Background: the moving mast of a pallet stacker has two uprights, each with a 40 mm thick cap. A tie joins them at the top and holds what hangs between. Datum: the sheaves' axis and the mast's centre plane; y points to the forks.

Requirements:
- Weld to both caps, which lie 78 to 118 mm above the axis. Their inner edges are at x = ±245, their rear edges at y = −33.
- Meet two 15 mm sheave arms from above: x = ±220 to ±235, y = −25 to −5, tops at 95 mm.
- Carry two 18 mm keeper pins below, at x = ±200, y = −30, and an 8 mm cable guard that runs inboard from the left one.
- Bending in the vertical plane: 0.9 kN m, the tie's share of the couple between cylinders and sheaves.
- 300 a year.

Bending sets the section. Between the sheaves the tie is a bar 42 mm wide and 30 mm thick, with 6,300 mm³, so 0.9 kN m gives 143 MPa. S355 takes that.

The thickness also suits the caps. The tie's underside rests on the sheave arms at 95 mm, and its top ends at 125 mm, so 23 mm of its edge overlaps the caps' edges for the welds.

At each end the bar widens into a shoulder that reaches round the cap's corner. It is welded along the cap's rear edge and along its inner edge, so the joint resists twisting as well as pull. The same shoulder covers the arm and the keeper pin. A 30 mm radius leads from bar to shoulder. The whole outline is plasma-cut from one plate.

CAD program (CadQuery, mm):

```python
"""Top tie. z = 0 is its underside, 95 mm above the sheaves' axis, and that axis lies at y = -113."""

import cadquery as cq

CAP_X = 245
CAP_Y = -146
TIE_T = 30
TIE_Y = -201
TIE_W = 42
CHAIN_X = 200
SHEAVE_Y = -113


def both(half):
    """The right half of an outline, and its mirror image."""
    return [*half, *[(-x, y) for x, y in reversed(half) if x]]


tie = (
    cq.Workplane("XY")
    .polyline(both([(236, TIE_Y), (244, TIE_Y - 7), (278, TIE_Y - 7), (334, CAP_Y - 7), (334, CAP_Y), (CAP_X, CAP_Y), (CAP_X, SHEAVE_Y + 2), (CHAIN_X - 18, SHEAVE_Y + 2), (CHAIN_X - 40, TIE_Y + TIE_W)]))
    .close()
    .extrude(TIE_T)
)
tie = tie.edges("|Z").filter(lambda e: abs(abs(e.Center().x) - (CHAIN_X - 18)) < 0.1).fillet(10)
tie = tie.edges("|Z").filter(lambda e: abs(abs(e.Center().x) - (CHAIN_X - 40)) < 0.1).fillet(30)

result = tie
```
